This housing surrounds the circuit of a power module on an earthed heat sink and holds its potting. Millimetres from module centre, z up from the sink.

- Outline: 92.5 × 21.
- Baseplate: 90.2 × 18.6, top z 3, 0.2 crown pulled flat by bolts. Only it touches the sink. Seal liquid gel in.
- Bushes on the plate at x ±40 carry the bolts: barrels Ø9.7, flanges Ø11.5 from z 5.7, washers Ø12.
- It drops over a 53 × 16 ceramic centred at x 4.5 and upright straps within y ±6.6.
- Gel to z 12; epoxy z 13–19, cured at 130 °C, twisted by 3 N m at terminals.
- Lid seam z 20.3, rising to 22.6 at x 29.2–29.8; ribs 15.7 wide reach z 17.5.
- Control tabs, x −30.5, y 2.95 and 6.85: tangs 2.2 (x) × 0.8, 2.5 over barbs, shoulders z 15.
- 2,000 V rms, circuit to bushes; UL 94 V-0; 100,000 a year.

An open frame can drop over the upright straps, and a straight-pull mould can form it. I injection mould it in PBT-GF30 V0, which stands the 130 °C cure.

The rim stops at z 0.5, so it stays off the sink when the plate's crown flattens. A 0.5 mm deep rebate round the circuit room takes a silicone seal. It lies inboard of the bush holes, so gel cannot reach them.

Those holes are 10 mm. The barrels pass through to the plate, and each flange overlaps the plastic by 0.75 mm to hold it down without bolt load. Washers get 13 mm of room. That thins the end wall to 1.1 mm, but 2,000 V / 1.1 mm = 1.8 kV/mm is well within PBT's strength.

At z 15 the long walls step inward 0.5 mm, and the epoxy keys under this ledge. A 2.5 mm shelf level with it carries the control tabs; their barbs bite 0.15 mm into each end of 2.2 mm slots.

The model, in FreeCAD:

```python
"""Housing."""

import math

import FreeCAD as App
import Part
from FreeCAD import Vector

DRAFT = 0.5


def drafted(size, rise):
    """The size across two drafted faces, so much higher up."""
    return size - 2 * rise * math.tan(math.radians(DRAFT))


def outline(length, width, radius, z):
    """A rectangle about the Z axis, with rounded corners if it has a radius."""
    x, y = length / 2 - radius, width / 2 - radius
    centres = [Vector(x, y, z), Vector(-x, y, z), Vector(-x, -y, z), Vector(x, -y, z)]
    if radius == 0:
        return Part.makePolygon(centres + centres[:1])
    arcs = [Part.makeCircle(radius, c, Vector(0, 0, 1), 90 * i, 90 * (i + 1))
            for i, c in enumerate(centres)]
    edges = []
    for arc, following in zip(arcs, arcs[1:] + arcs[:1]):
        start = arc.valueAt(arc.LastParameter)
        end = following.valueAt(following.FirstParameter)
        edges += [arc, Part.makeLine(start, end)]
    return Part.Wire(edges)


def block(length, width, radius, z, height, widening=False):
    """A block with drafted sides, narrower or wider towards the top."""
    rise = -height if widening else height
    top_radius = max(drafted(2 * radius, rise) / 2, 0)
    return Part.makeLoft([outline(length, width, radius, z),
                          outline(drafted(length, rise), drafted(width, rise), top_radius, z + height)],
                         True, True)


CASE_L, CASE_W, CASE_R = 92.5, 21, 1.5
HOLE_PITCH = 80
HOLES = [(-HOLE_PITCH / 2, 0), (HOLE_PITCH / 2, 0)]
PLATE_L = 90.2
PLATE_W = 18.6
PLATE_R = 0.8
PLATE_T = 3
ROOT_R = 0.4  # inside corners of the mouldings
PLATE_PROUD, PLATE_GAP = 0.5, 0.2
BARREL_HOLE_D = 10
TOWER_L = 68
SEAT_Z, RECESS_W = 5.7, 16
BOLT_ROOM_D = 13  # for an M6 washer, ISO 7089
CHEEK_Z, CHEEK_R, SIDE_EDGE_R = 10.5, 2, 0.3
SEAM_Z, KEY_Z, KEY_X, KEY_LEAN = 20.3, 22.6, 29.2, 0.6
ROOM_L, ROOM_W, ROOM_R = 64.6, 17, 0.8
BEAD_L, BEAD_T = 68.4, 0.5  # rebate for the adhesive, all round the room and inboard of the bushes
BEAD_W = drafted(PLATE_W + 2 * PLATE_GAP, PLATE_T)
LEDGE_Z, MOUTH_W = 15, 15.8  # the epoxy keys under this ledge
SHELF_L, SHELF_T = 4.4, 2.5  # level with the ledge; carries the control tabs
POLE_PITCH, POLE_FROM_HOLE = 20, 15.5
POLE_X = [HOLE_PITCH / 2 - POLE_FROM_HOLE - i * POLE_PITCH for i in range(3)]
TAB_T = 0.8
TAB_FROM_POLE, GATE_TAB_Y, CATHODE_TAB_Y = 15, 6.85, 2.95
TAB_X = POLE_X[2] - TAB_FROM_POLE
TAB_SLOTS = [(TAB_X, GATE_TAB_Y), (TAB_X, CATHODE_TAB_Y)]
TANG_W = 2.2

seam_end = drafted(TOWER_L, SEAM_Z - SEAT_Z) / 2
key_end = drafted(TOWER_L, KEY_Z - SEAT_Z) / 2
housing = block(CASE_L, CASE_W, CASE_R, PLATE_PROUD, KEY_Z)

# Sloping cheeks and stepped seam
points = [(-CASE_L / 2, 0), (CASE_L / 2, 0), (CASE_L / 2, CHEEK_Z), (key_end, KEY_Z),
          (KEY_X + KEY_LEAN, KEY_Z), (KEY_X, SEAM_Z), (-seam_end, SEAM_Z), (-CASE_L / 2, CHEEK_Z)]
profile = Part.makePolygon([Vector(x, -CASE_W, z) for x, z in points + points[:1]])
side = Part.Face(profile).extrude(Vector(0, 2 * CASE_W, 0))
side = side.makeFillet(CHEEK_R, [e for e in side.Edges if abs(e.CenterOfMass.z - CHEEK_Z) < 1e-4])
housing = housing.common(side)
slopes = [e for e in housing.Edges if CHEEK_Z + CHEEK_R < e.CenterOfMass.z < SEAM_Z - CHEEK_R]
housing = housing.makeFillet(SIDE_EDGE_R, slopes)

# Recesses for the mounting bolts
recess = block(RECESS_W, RECESS_W, ROOM_R, SEAT_Z, KEY_Z, widening=True)
recess.translate(Vector((TOWER_L + RECESS_W) / 2, 0, 0))
bolt_room = Part.makeCone(BOLT_ROOM_D / 2, drafted(BOLT_ROOM_D, -KEY_Z) / 2, KEY_Z,
                          Vector(HOLE_PITCH / 2, 0, SEAT_Z))
recess = recess.fuse(bolt_room).removeSplitter()
recess = recess.makeFillet(ROOT_R, [e for e in recess.Edges if abs(e.CenterOfMass.z - SEAT_Z) < 1e-4])
housing = housing.cut(recess)
housing = housing.cut(recess.rotated(Vector(0, 0, 0), Vector(0, 0, 1), 180))

# Seat of the baseplate, rebate for the adhesive, room for the circuit, mouth for the lid
housing = housing.cut(block(PLATE_L + 2 * PLATE_GAP, PLATE_W + 2 * PLATE_GAP, PLATE_R + PLATE_GAP, 0, PLATE_T))
housing = housing.cut(block(BEAD_L, BEAD_W, 0, PLATE_T, BEAD_T))
housing = housing.cut(block(ROOM_L, ROOM_W, ROOM_R, PLATE_T, LEDGE_Z - PLATE_T))
housing = housing.cut(block(drafted(ROOM_L, LEDGE_Z - PLATE_T), MOUTH_W, ROOM_R, LEDGE_Z, KEY_Z - LEDGE_Z,
                            widening=True))

# Shelf with slots for the control tabs
shelf = Part.makeBox(SHELF_L, ROOM_W, SHELF_T, Vector(-ROOM_L / 2, -ROOM_W / 2, LEDGE_Z - SHELF_T))
for x, y in TAB_SLOTS:
    shelf = shelf.cut(Part.makeBox(TANG_W, TAB_T, SHELF_T,
                                   Vector(x - TANG_W / 2, y - TAB_T / 2, LEDGE_Z - SHELF_T)))
housing = housing.fuse(shelf).removeSplitter()
for x, y in HOLES:
    housing = housing.cut(Part.makeCylinder(BARREL_HOLE_D / 2, KEY_Z, Vector(x, y, 0)))

result = housing.removeSplitter()
Part.show(result)
```
